Inside a robot's thigh, two upright side plates join the hip drive above to a knee block below. The outer one also carries the knee's motor unit, and is wanted here.

Datum: the motor unit's axis, along x. x = 0 is the leg's middle, z is up.

- Motor unit: flange 115 mm across, bearing at x = 23.5. A 94 mm body passes outward. Nine M4 screws on a 102 mm circle of twelve places.
- Hip plate above: 11 mm thick, centred at z = 69.5, side face at x = 33, with M6 threads at y = ±24 and 6 mm dowels at y = ±36.
- Knee block below: side face at x = 33, with a 20 mm pressed pin at z = −117. Four M6 screws come from inside, at y = 16, z ±27 and y = 36, z ±14 from the pin. The other leg takes the same plate, turned half round about z, and there they come at y = −16 and −36.
- A round opening, 128 mm across, surrounds both plates at z = −72.
- In-plane bending 160 N·m, and the same motor torque.
- 20 a year.

The plate bears the motor's reaction and the leg's bending at once, in little room, so it is milled from 7075.

The main plate is 8 mm thick, from x = 33 to 41. The motor's flange bears further in, at x = 23.5, so a ring 115 mm across stands 9.5 mm proud and carries the seat. The ring is 17.5 mm thick in all, enough for blind M4 threads.

The 94 mm bore cuts the plate through, and the ring's two sides carry the load past it. They are 10.5 mm wide and 104.5 mm apart, and being curved they bend too. Taken as a thin ring, each side bears 2 × 160 / (π × 0.05225) = 1.95 kN and 160 × (2/π − 1/2) = 22 N·m. On the 137 mm² left beside a screw's thread that makes 14 MPa and 81 MPa, or 95 MPa at the bore; 7075-T6 yields at about 500.

At the top the plate widens to 86 mm for two screws and two dowels, and the dowels take the shear. Below the ring it narrows to 64 mm, which passes the round opening easily. It ends in a disc of 44 mm radius with the pin's press seat and eight M6 threads for the block, of which each leg uses four.

CAD program (CadQuery, mm):

```python
"""Outer cheek. Carries the knee's motor unit, whose axis is at z = 770. Origin on the floor under the leg's middle, +x outward"""

import cadquery as cq

HIP_YAW_Z = 845  # output face of the hip drive, on top of the hip plate
KNEE_DRIVE_Z = 770
KNEE_Z = 653
GEAR_OD, GEAR_PCD, GEAR_HOLES, GEAR_SCREW, GEAR_BODY, GEAR_OUT = 115, 102, 12, 4, 90, 21
CAN_FLANGE = 7
CAN_WALL = 2
LEAD_IN = 0.5
UNDER = 0.02
PIN_SEAT = 19.97  # press seat of a 20 m6 pin
CLEAR = {6: 6.6}
PITCH = {4: 0.7}
FORK_X = (33, 56)
BLOCK_R = 44
KNEE_HEAD_T, KNEE_HEAD_HALF, CHEEK_T, CHEEK_HALF, CHEEK_FLARE = 11, 43, 8, 32, (785, 828)
CHEEK_BOLTS, CHEEK_DOWELS = (-24, 24), (-36, 36)
KNEE_OUT_X = -4.5  # the knee module's output face
BLOCK_BOLTS = ((16, -27), (16, 27), (36, -14), (36, 14))

KNEE_HEAD_Z = HIP_YAW_Z - KNEE_HEAD_T, HIP_YAW_Z
KNEE_HEAD_BOLTS, KNEE_HEAD_DOWELS = ([(y, sum(KNEE_HEAD_Z) / 2) for y in row] for row in (CHEEK_BOLTS, CHEEK_DOWELS))
CHEEK_X = FORK_X[0], FORK_X[0] + CHEEK_T


def facing_in(x, z):
    """A workplane at that x and z, from which holes run outward."""
    return cq.Workplane(cq.Plane(origin=(x, 0, z), xDir=(0, 1, 0), normal=(-1, 0, 0)))


def seat(part, plane, points, d):
    """A bore with a lead-in at its start."""
    return part.copyWorkplane(plane).pushPoints(points).cskHole(d, d + 2 * LEAD_IN, 90)


r, face = GEAR_OD / 2, KNEE_OUT_X + GEAR_OUT + CAN_FLANGE
inner = cq.Workplane("YZ", origin=(CHEEK_X[0], 0, 0))
outer = cq.Workplane("YZ", origin=(CHEEK_X[1], 0, 0))

# The plate, with the inside corners rounded for the cutter
half = [(CHEEK_HALF, KNEE_Z), (CHEEK_HALF, CHEEK_FLARE[0]), (KNEE_HEAD_HALF, CHEEK_FLARE[1]), (KNEE_HEAD_HALF, KNEE_HEAD_Z[1])]
cheek = (
    inner.polyline(half + [(-y, z) for y, z in half[::-1]]).close().extrude(CHEEK_T)
    .union(cq.Workplane(inner.plane).center(0, KNEE_Z).circle(BLOCK_R).extrude(CHEEK_T))
    .union(cq.Workplane(inner.plane).center(0, KNEE_DRIVE_Z).circle(r).extrude(CHEEK_T))
    .edges("|X")
    .edges(cq.selectors.BoxSelector((CHEEK_X[0], -42, KNEE_Z + 20), (CHEEK_X[1], 42, CHEEK_FLARE[1] - 8)))
    .fillet(8)
)
cheek = cheek.union(cq.Workplane("YZ", origin=(face, 0, KNEE_DRIVE_Z)).circle(r).extrude(CHEEK_X[0] - face))

# The bore for the module's can
cheek = seat(cheek, facing_in(face, KNEE_DRIVE_Z), [(0, 0)], GEAR_BODY + 2 * CAN_WALL)

# Blind threads, with the drilled run-out under them
thread = 2 * GEAR_SCREW + 2.5
cheek = (
    cheek.copyWorkplane(facing_in(face, KNEE_DRIVE_Z))
    .polarArray(GEAR_PCD / 2, 0, 360, GEAR_HOLES)
    .hole(GEAR_SCREW, thread)
    .polarArray(GEAR_PCD / 2, 0, 360, GEAR_HOLES)
    .hole(GEAR_SCREW - PITCH[GEAR_SCREW], thread + 2 * PITCH[GEAR_SCREW])
)

# The knee pin, the block's bolts and the head's bolts and dowels
cheek = seat(cheek, facing_in(CHEEK_X[0], KNEE_Z), [(0, 0)], PIN_SEAT)
cheek = (
    cheek.copyWorkplane(outer)
    .pushPoints([(side * y, KNEE_Z + z) for y, z in BLOCK_BOLTS for side in (-1, 1)])
    .hole(6)
    .pushPoints(KNEE_HEAD_BOLTS)
    .hole(CLEAR[6])
)
cheek = seat(cheek, outer, KNEE_HEAD_DOWELS, 6 - UNDER)

result = cheek
```
